We need the iron frame that closes the magnetic circuit round the trip coil of a small breaker; 2,000,000 a year.

Work from the coil's upright axis. The coil is 12.7 in diameter and 13.7 long over its wires, and it is pushed in from the side. A plastic tube of 8.1 diameter slides up through the bottom of the frame. At the top a fixed steel core is riveted in by a spigot of 4.0 diameter, with a flange of 7.6 below. It comes in through the bottom opening.

The moving core's steel section is 16.7 mm² at its thinnest, and the frame should not choke the flux. Ribs of the case, 18.1 apart in height, hold the frame. An insulating wall stands 9.55 in front of the axis, a live copper strip 6.35 behind it, and the case is 15.4 wide inside, with low ribs on both sides that leave 12.6 for the frame.

The frame has to carry flux and be cheap, so it is soft steel strip, pierced and bent to a U, then zinc plated. A closed frame would carry flux a little better, but the live strip right behind the coil leaves no room for a fourth side.

The strip is 1.5 x 12.4, or 18.6 mm², more than the core's thinnest section; beside the two holes the strip falls short of that. The two legs are 14.9 apart inside, which clears the 13.7 coil. The U is 17.9 high outside and fits the ribs with 0.2 to spare. Its back is 9.45 in front of the axis. The legs end 5.8 behind it, short of the live strip.

The bottom hole is 8.3, which lets the tube pass and also the 7.6 flange on its way up. At least 1.65 of steel stays round it, over one thickness, so it can be pierced cleanly. The top hole is 4.1 for the spigot. The inside bend radius is 0.75.

CAD program (build123d, mm):

```python
"""Yoke. X points forward and Y up.

The origin is at the open end of the bottom leg, in the middle of its thickness and width; the coil's axis stands at X = 5.8.
CORE_X, YOKE_X and YOKE_Y are places in the whole breaker; only their differences shape the part.
"""

from build123d import *

RIB = 1.2
PLAY = 0.1
CORE_X = 37
POLE_SPIGOT = 4
TUBE_D = 8.1
YOKE_T, YOKE_W, YOKE_X, YOKE_Y = 1.5, 12.4, (31.2, 45.7), (-19.4, -3)
YOKE_SPAN = YOKE_Y[1] - YOKE_Y[0]
YOKE_HOLES = TUBE_D + 2 * PLAY, POLE_SPIGOT + PLAY
YOKE = [(YOKE_X[i], YOKE_Y[j]) for i, j in ((0, 0), (1, 0), (1, 1), (0, 1))]


def band(points, t=RIB, r=0.3):
    """A face of even thickness t along the points, with inside radius r at the corners."""
    with BuildSketch(mode=Mode.PRIVATE) as face:
        with BuildLine():
            FilletPolyline(points, radius=r + t / 2) if len(points) > 2 else Line(points)
        trace(line_width=t)
    return face.sketch


def strip(line, t, width, r):
    """A bent strip, about the start of its middle line."""
    with BuildPart() as bent:
        with BuildSketch():
            add(band([Vector(point) - Vector(line[0]) for point in line], t, r))
        extrude(amount=width / 2, both=True)
    return bent.part


with BuildPart() as yoke:
    add(strip(YOKE, YOKE_T, YOKE_W, YOKE_T / 2))
    for y, d in zip((0, YOKE_SPAN), YOKE_HOLES):
        with Locations(Plane.ZX.offset(y) * Pos(0, CORE_X - YOKE_X[0])):
            Cylinder(d / 2, YOKE_T, mode=Mode.SUBTRACT)

result = yoke.part
```
